Below the front edge of a mower's deck, a wall must hold back stones thrown by blades at 97 m/s and still let standing grass in. The 4 mm steel deck plate ends in an arc of 780 mm radius, 492 mm ahead of the cutter's axis, between side walls whose inner faces are 460 mm off centre; the blades sweep a 900 mm circle with their undersides 104 mm below the plate's top, and a slit rubber skirt hangs outside, reaching 30.7 degrees each way about the arc's centre on 13 M6 bolts, 5 degrees apart and 14 mm below the plate's top. Wet grass and grit scour it, and 300 are needed yearly.

Grass needs an opening where the rubber can cover it, and steel everywhere else. The rim is a 3 mm S235 strip, 112 mm high, welded under the plate. Its lower edge is 12 mm below the blades, and in plan the blades' circle stays 492 - 3 - 450 = 39 mm inside it.

Over 28 degrees each way the strip is cut back to 55 mm, which opens a mouth about 730 mm wide. Both corners keep their full height, and the skirt overlaps them by 2.7 degrees, so no open slit is left between rubber and steel.

The mouth and the 13 holes of 6.6 mm are laser-cut in the flat strip, which is then rolled to the arc. That needs no shaped tool.

CAD program (FreeCAD, mm):

```python
"""Front rim. Cut away behind the skirt's flaps, where the grass comes in; its ends close the corners to below the blades.

Drawn about the front arc's centre, 288 mm behind the cutter's axis; z = 0 is the deck plate's top, and the front points to -y.
"""

import FreeCAD as App
import Part
from FreeCAD import Vector
from math import atan2, cos, degrees, radians, sqrt

CLEAR = {3: 3.2, 4: 4.5, 6: 6.6, 8: 9, 10: 11, 12: 13, 16: 17.5}
DECK_T = 4
DECK_HALF = 463
DECK_REACH = 492
DECK_ARC = 780
DECK_SWEEP = degrees(atan2(DECK_HALF, sqrt(DECK_ARC**2 - DECK_HALF**2)))
DECK_CORNER = DECK_REACH - DECK_ARC * (1 - cos(radians(DECK_SWEEP)))
RIM_T, RIM_H, FRONT_RIM_H, MOUTH_SWEEP = 3, 112, 55, 28
RIM_SWEEP = degrees(atan2(DECK_HALF - RIM_T, DECK_ARC - DECK_REACH + DECK_CORNER))  # to the side rims' inner corners
STRIP_H = 26
SKIRT_BOLTS = 13
SKIRT_BOLT_STEP = 5
SKIRT_ANGLES = [SKIRT_BOLT_STEP * (i - (SKIRT_BOLTS - 1) / 2) for i in range(SKIRT_BOLTS)]

SKIRT_BOLT_Z = -STRIP_H / 2 - 1
RIM = (DECK_ARC - RIM_T, RIM_T, RIM_SWEEP, -DECK_T, -DECK_T - RIM_H)


def rolled_strip(r, t, sweep_angle, top, bottom, holes=()):
    corners = [(-r, top), (-r - t, top), (-r - t, bottom), (-r, bottom), (-r, top)]
    profile = Part.Face(Part.makePolygon([Vector(0, y, z) for y, z in corners]))
    profile.rotate(Vector(0, 0, 0), Vector(0, 0, 1), -sweep_angle)
    strip = profile.revolve(Vector(0, 0, 0), Vector(0, 0, 1), 2 * sweep_angle)
    for angle in holes:
        hole = Part.makeCylinder(CLEAR[6] / 2, 4 * t, Vector(0, -r + 2 * t, SKIRT_BOLT_Z), Vector(0, -1, 0))
        hole.rotate(Vector(0, 0, 0), Vector(0, 0, 1), angle)
        strip = strip.cut(hole)
    return strip


r, t, _, top, bottom = RIM
rim = rolled_strip(*RIM, SKIRT_ANGLES)
rim = rim.cut(rolled_strip(r - t, 3 * t, MOUTH_SWEEP, top - FRONT_RIM_H, bottom))

result = rim
Part.show(result)
```
